This is the top and the two end walls of a hydraulic tank for a tracked robot, one per machine and 40 a year. The tank must hold at least 75 L at no pressure. It stands on a 6 mm floor plate with room for 640 × 296 mm and 560 mm of height, and separate sheets close its long sides. Taking the floor's centre and underside as datum, with x rearward, the top receives a cleaning port of 130 mm bore at (−150, 0), a 30 mm level-sender boss at (−265, 75) and a 54 mm suction pipe at (190, 60). The front wall takes a leak-oil union with an 11.8 mm spigot at y = −85, above the oil. The rear wall takes return unions with spigots of 37.8 and 27.8 mm at y = −80 and −20, below the oil. A 3 mm baffle at y = 12, between the returns and the suction pipe, is welded to the floor and the rear wall; it reaches forward to x = −70 and up to 420 mm. The hull shakes and gets wet.

Every welded seam on an oil tank can leak, so I bend top and ends from one strip and lose two seams. The strip is 3 mm S235, 274 mm wide, with two right-angle bends of 3 mm inner radius. It makes a tank 600 long and 520 high. Inside that is 594 × 274 × 511 mm, or 83 L, above the 75 asked.

All openings are laser-cut while the strip is flat. The 130 mm hole lets a hand in for cleaning. The return holes are 318 mm above the datum, so returning oil enters below the surface and doesn't foam. The leak-oil hole is at 488 mm, where it drains freely.

Holes for the pipes and unions are only a few tenths of a millimetre larger than what goes in, which keeps the weld gaps small. The shell is welded to the floor and side sheets and painted outside.

CAD program (CadQuery, mm):

```python
"""Oil tank shell."""

import cadquery as cq

COVER = 3
TANK = (600, 280, 520)
TANK_FILLER = (-150, 0)
TANK_SENDER = (-265, 75)

FUEL_PIPE = 16
SUCTION_PIPE = 54
CASE_PIPE = 32
RETURN_PIPE = 42
PIPE_WALL = 2
SUCTION_INLET = (190, 60)
LEAK_INLET = (-85, 488)  # in the oil tank's front wall, above the oil
RETURN_INLETS = {RETURN_PIPE: (-80, 318), CASE_PIPE: (-20, 318)}  # in its rear wall, under the oil, and across the baffle from the suction
MANHOLE = 130
SENDER_D = 30
BOTTOM = 6  # height of the shell's lower edges


def bent_block(width, depth, top, r):
    """A block from the shell's lower edges up to top, with its upper long edges rounded."""
    return (
        cq.Workplane("XY", origin=(0, 0, BOTTOM))
        .box(width, depth, top - BOTTOM, centered=(True, True, False))
        .edges("|Y and >Z")
        .fillet(r)
    )


def make_oil_tank_shell():
    length, width, height = TANK

    # sheet bent over the top and down both ends, with inner radius COVER
    shell = bent_block(length, width - 2 * COVER, height, 2 * COVER).cut(
        bent_block(length - 2 * COVER, width, height - COVER, COVER)
    )

    # openings in the top
    shell = (
        shell.copyWorkplane(cq.Workplane("XY", origin=(0, 0, height)))
        .moveTo(*TANK_FILLER).circle(MANHOLE / 2)
        .moveTo(*TANK_SENDER).circle((SENDER_D + 0.3) / 2)
        .moveTo(*SUCTION_INLET).circle((SUCTION_PIPE + 0.3) / 2)
        .cutBlind(-COVER)
    )

    # leak inlet in the front wall
    shell = (
        shell.copyWorkplane(cq.Workplane("YZ", origin=(-length / 2, 0, 0)))
        .moveTo(*LEAK_INLET).circle((FUEL_PIPE - 2 * PIPE_WALL + 0.1) / 2)
        .cutBlind(COVER)
    )

    # return inlets in the rear wall
    for d, at in RETURN_INLETS.items():
        shell = (
            shell.copyWorkplane(cq.Workplane("YZ", origin=(length / 2, 0, 0)))
            .moveTo(*at).circle((d - 2 * PIPE_WALL + 0.1) / 2)
            .cutBlind(-COVER)
        )
    return shell


result = make_oil_tank_shell()
```
